A circuit board is needed to carry a cased SSD in a PCIe x4 slot; 20,000 a year. Datum: x from a line 57.15 mm before the key's centre, y up from the contact edge; mm.

- Slot: PCIe CEM x4 edge, 1.57 thick, x 45 to 79.3, key 1.9 wide. Limits: 167.65 long, 68.9 high.
- Bracket: M3 screws at (6.4, 9.8) and (6.4, 49.8).
- Socket: x 14 to 24.5, y 36 to 57.7. Pegs, 0.9 across, at (14.8, 37) and (14.8, 56.6); solder legs, 1.4 × 0.3, at (21.8, 36.5) and (21.8, 57.1). It takes 31 N towards the bracket.
- Drive: case 33.75 wide, centred on y 42.5, hanging into the board's plane from the socket to x 132.3. Air must reach its underside.
- Drive posts: M2 studs at (135.35, 29.1) and (135.35, 55.9), soldered on 4.6 rings.
- Two 50 mm fans: M3 screws on 40 mm squares centred at x 48.7 and 100.8, y 42.5.
- Air: 35 °C.

Because the case hangs into the board's plane and needs air beneath, the board becomes a frame round a 108 × 35.4 mm window. That leaves the case 0.8 mm a side and 0.4 mm at the far end. A wider window would eat into the 0.7 mm of board left between it and the fan holes.

The far bar is 5.3 mm wide, so each 4.6 mm solder ring keeps 0.35 mm to both edges. Near the bracket an ear runs down to y 6.3 and leaves 1.9 mm under the lower screw hole. The outline is 134.8 × 66 mm.

The socket's legs pass through 1.7 × 0.6 mm slots. Bearing on the slots' ends alone, 31 N gives 31 / (2 × 0.3 × 1.57) = 33 MPa, which FR-4 carries easily.

The laminate is drilled and routed, so inside corners have 0.5 mm radii. A 20° bevel eases the contact edge into the slot. Four 0.9 mm holes make two header sites.

CAD program (CadQuery, mm):

```python
"""Board."""

from math import radians, tan
import cadquery as cq

BOARD_T = 1.57  # PCIe CEM
LEFT, RIGHT, BOTTOM, TOP = 3.2, 138, 11, 66
EAR_RIGHT, EAR_BOTTOM = 15, 6.3
KEY_X, KEY_W, KEY_DEPTH = 57.15, 1.9, 8.4  # PCIe CEM x4 card edge
EDGE_LEFT, EDGE_RIGHT = KEY_X - 12.15, KEY_X + 22.15
EDGE_CHAMFER, BEVEL, BEVEL_ANGLE = 0.5, 1.3, 20
STUB_W, STUB_GAP, STUB_BOTTOM = 8, 3.65, 7.2  # keeps the card out of a PCI slot
ROUTER_R = 0.5  # inside corners
DRIVE_Y = 42.5  # middle of the drive
WINDOW_LEFT, WINDOW_RIGHT, WINDOW_W = 24.7, 132.7, 35.4
FAN_XS, FAN_PITCH = (48.7, 100.8), 40  # two squares of holes
HOLE_D = 3.2
FAN_HOLES = [(x + i * FAN_PITCH / 2, DRIVE_Y + j * FAN_PITCH / 2) for x in FAN_XS for i in (-1, 1) for j in (-1, 1)]
SCREW_X, SCREW_Y, SCREW_PITCH = 6.4, 9.8, 40  # bracket screws
SCREW_HOLES = [(SCREW_X, SCREW_Y + i * SCREW_PITCH) for i in (0, 1)]
HEADER_PITCH, HEADER_HOLE = 2.5, 0.9  # two empty header sites
HEADER_HOLES = {"J2": [(49.85 + i * HEADER_PITCH, 11.1) for i in (0, 1)],
                "J3": [(6.2, 19.5 - i * HEADER_PITCH) for i in (0, 1)]}
POST_X, POST_PITCH = (WINDOW_RIGHT + RIGHT) / 2, 26.8
POSTS = [(POST_X, DRIVE_Y + i * POST_PITCH / 2) for i in (-1, 1)]
STUD_HOLE = 2.2
SOCKET_AT = (14, 46.8)
PEG_X = 0.8
PEG_Y = 9.8
PEG_HOLE = 1
LEG_X = 7.8
LEG_Y = 10.3
LEG_SLOT = (1.7, 0.6)
PEG_HOLES = [(SOCKET_AT[0] + PEG_X, SOCKET_AT[1] + i * PEG_Y) for i in (-1, 1)]
LEG_HOLES = [(SOCKET_AT[0] + LEG_X, SOCKET_AT[1] + i * LEG_Y) for i in (-1, 1)]


def board_outline():
    stub = EDGE_LEFT - STUB_GAP
    window = (
        cq.Workplane("XY", origin=((WINDOW_LEFT + WINDOW_RIGHT) / 2, DRIVE_Y, 0))
        .rect(WINDOW_RIGHT - WINDOW_LEFT, WINDOW_W)
        .extrude(BOARD_T)
        .edges("|Z")
        .fillet(ROUTER_R)
    )
    return (
        cq.Workplane("XY")
        .polyline([(LEFT, EAR_BOTTOM), (EAR_RIGHT, EAR_BOTTOM), (EAR_RIGHT, BOTTOM), (stub - STUB_W, BOTTOM),
                   (stub - STUB_W, STUB_BOTTOM), (EDGE_LEFT, STUB_BOTTOM), (EDGE_LEFT, 0), (EDGE_RIGHT, 0),
                   (EDGE_RIGHT, BOTTOM), (RIGHT, BOTTOM), (RIGHT, TOP), (LEFT, TOP)])
        .close()
        .extrude(BOARD_T)
        .edges("|Z")
        .filter(lambda e: abs(e.Center().y - BOTTOM) < 0.01 and e.Center().x < RIGHT - 1)
        .fillet(ROUTER_R)
        .pushPoints([(KEY_X, 0)])
        .slot2D(2 * KEY_DEPTH, KEY_W, 90)
        .cutBlind(BOARD_T)
        .pushPoints([(EDGE_LEFT - STUB_GAP / 2, 0)])
        .slot2D(2 * BOTTOM, STUB_GAP, 90)
        .cutBlind(BOARD_T)
        .edges("|Z")
        .edges("<Y")
        .chamfer(EDGE_CHAMFER)
        .cut(window)
    )


board = board_outline()
for places, d in ((FAN_HOLES + SCREW_HOLES, HOLE_D), (POSTS, STUD_HOLE), (PEG_HOLES, PEG_HOLE),
                  (HEADER_HOLES["J2"] + HEADER_HOLES["J3"], HEADER_HOLE)):
    board = board.pushPoints(places).circle(d / 2).cutBlind(BOARD_T)
board = board.pushPoints(LEG_HOLES).slot2D(*LEG_SLOT).cutBlind(BOARD_T)

# bevel on both faces of the card edge
drop = BEVEL * tan(radians(BEVEL_ANGLE))
bevels = (
    cq.Workplane("YZ")
    .polyline([(0, 0), (BEVEL, 0), (0, drop)])
    .close()
    .polyline([(0, BOARD_T), (0, BOARD_T - drop), (BEVEL, BOARD_T)])
    .close()
    .extrude(RIGHT)
)

result = board.cut(bevels)
```
